A quarter-turn lock shuts the rear hatch of a simulator cabin, and its tongue is wanted, four a year. All distances are from the lock's spindle, which ends in an 8 mm square, 4.8 mm long, with an M4 thread. Shut, the tongue lies on a plastic pad 30 mm wide, centred at 98 mm. A hook on the hatch backs it at 60 to 68 mm, leaving 5.2 mm between pad level and hook; the hook's root is 14 mm from the tongue's centre line. A proximity sensor faces the tongue's end from 114 mm and wants a 2 mm gap to steel. A technician leaning on the hatch from inside loads the pad with 500 N, and must be able to turn the lock by hand from there.

The sensor wants steel and the hook leaves 5.2 mm, so I laser cut the tongue from 5 mm S235. It is 24 mm wide, which leaves 2 mm to the hook's root.

Its strength depends on that hook. From hook to pad the overhang is 34 mm, so 500 N bends the tongue with 17 N m, or 170 MPa on a section modulus of 100 mm³. Carried by the spindle alone, over 98 mm, it would see at least 490 MPa and bend for good.

The tongue reaches 112 mm, which covers nearly the whole pad and gives the sensor its 2 mm. On the other side of the spindle a tail of 70 mm makes a handle for someone inside; its corners have a 10 mm radius. The square hole is 8.2 mm, and as the tongue is 0.2 mm thicker than the square is long, a washer and M4 screw clamp it firmly. It is tumbled to take off the sharp edges, then zinc plated.

The part in FreeCAD (millimetres):

```python
"""Latch cam."""

import FreeCAD as App
import Part
from FreeCAD import Vector

CAM_T = 5
CAM_REACH = 112
CAM_GRIP = 70
CAM_W = 24
SPINDLE = 8


def round_end(bar, x, radius):
    """Round the two upright edges of the bar's end at x."""
    edges = [
        e for e in bar.Edges
        if abs(e.CenterOfMass.x - x) < 0.001 and abs(e.CenterOfMass.z - CAM_T / 2) < 0.001
    ]
    return bar.makeFillet(radius, edges)


def cam_bar(tail):
    """A latch's tongue, and its tail beyond the spindle."""
    bar = Part.makeBox(CAM_REACH + tail, CAM_W, CAM_T, Vector(-CAM_REACH, -CAM_W / 2, 0))
    bar = round_end(bar, -CAM_REACH, 6)
    bar = round_end(bar, tail, 10)
    side = SPINDLE + 0.2
    return bar.cut(Part.makeBox(side, side, CAM_T, Vector(-side / 2, -side / 2, 0)))


result = cam_bar(CAM_GRIP)
Part.show(result)
```
